Each finger of a tendon-driven hand is opened at its knuckle by a pair of these springs, one on each side of a pulley; eighty are needed a year. A spring sits on an 8.3 mm boss, in a round space 10.8 mm across and 2.85 mm wide, and its two ends press on the back walls of the palm block and the finger, 5.2 mm behind the axis, in pockets that reach 9.7 mm from it. The pair must hold the straight finger against 10 N mm of its own weight, follow it through 90 degrees, and take no more than about 30 N mm of the 260 that the tendon gives.

The pair has to start above 10 N mm and end near 30, so it needs a soft spring that is already wound when the finger is straight. It is coiled from 0.5 mm spring wire, stress-relieved and phosphated.

Four turns at 10.4 mm outside give about 4.9 N mm per radian each. Wound by 80 degrees at assembly, the pair holds 14 N mm, and at 90 degrees of bend it reaches about 29. One spring then carries 14.4 N mm, or 32 x 14.4 / (π x 0.5³) = 1170 MPa before the curvature is counted, roughly half of what such wire stands.

Bending winds the coil tighter. Its inside shrinks from 9.4 to about 8.8 mm, still clear of the 8.3 mm boss. The close-wound coil is 2.6 mm wide in its 2.85 mm space. The legs are straight, 8.7 mm long and in line when fitted, so each lies flat on its wall.

The part in FreeCAD (millimetres):

```python
"""Knuckle spring, drawn as fitted in a straight finger, already wound by 80 degrees.

It is coiled with 3.78 turns at 11.0 mm outside, its legs 80 degrees short of in line; winding it brings it to the four turns and 10.4 mm drawn here.
The origin is the middle of the coil; z runs along the knuckle's axis, x to the back of the hand and y to the fingertip.
"""

import FreeCAD as App
import Part
from FreeCAD import Vector

wire, outside = 0.5, 10.4
SPRING_TURNS, SPRING_LEG, SPRING_GAP = 4, 8.7, 0.02
BACK = Vector(0, 1, 0)

radius, pitch = (outside - wire) / 2, wire + SPRING_GAP
rise = SPRING_TURNS * pitch

coil = Part.makeHelix(pitch, rise, radius).translated(Vector(0, 0, -rise / 2)).Edges[0]
coil_start, coil_end = sorted((v.Point for v in coil.Vertexes), key=lambda p: p.z)
leg_start = Vector(radius, -SPRING_LEG, -rise / 2)
leg_end = Vector(radius, SPRING_LEG, rise / 2)
path = Part.Wire([
    Part.makeLine(leg_start, coil_start),
    coil,
    Part.makeLine(coil_end, leg_end),
])
profile = Part.Wire([Part.Circle(leg_start, BACK, wire / 2).toShape()])

result = path.makePipeShell([profile], True, False)
Part.show(result)
```
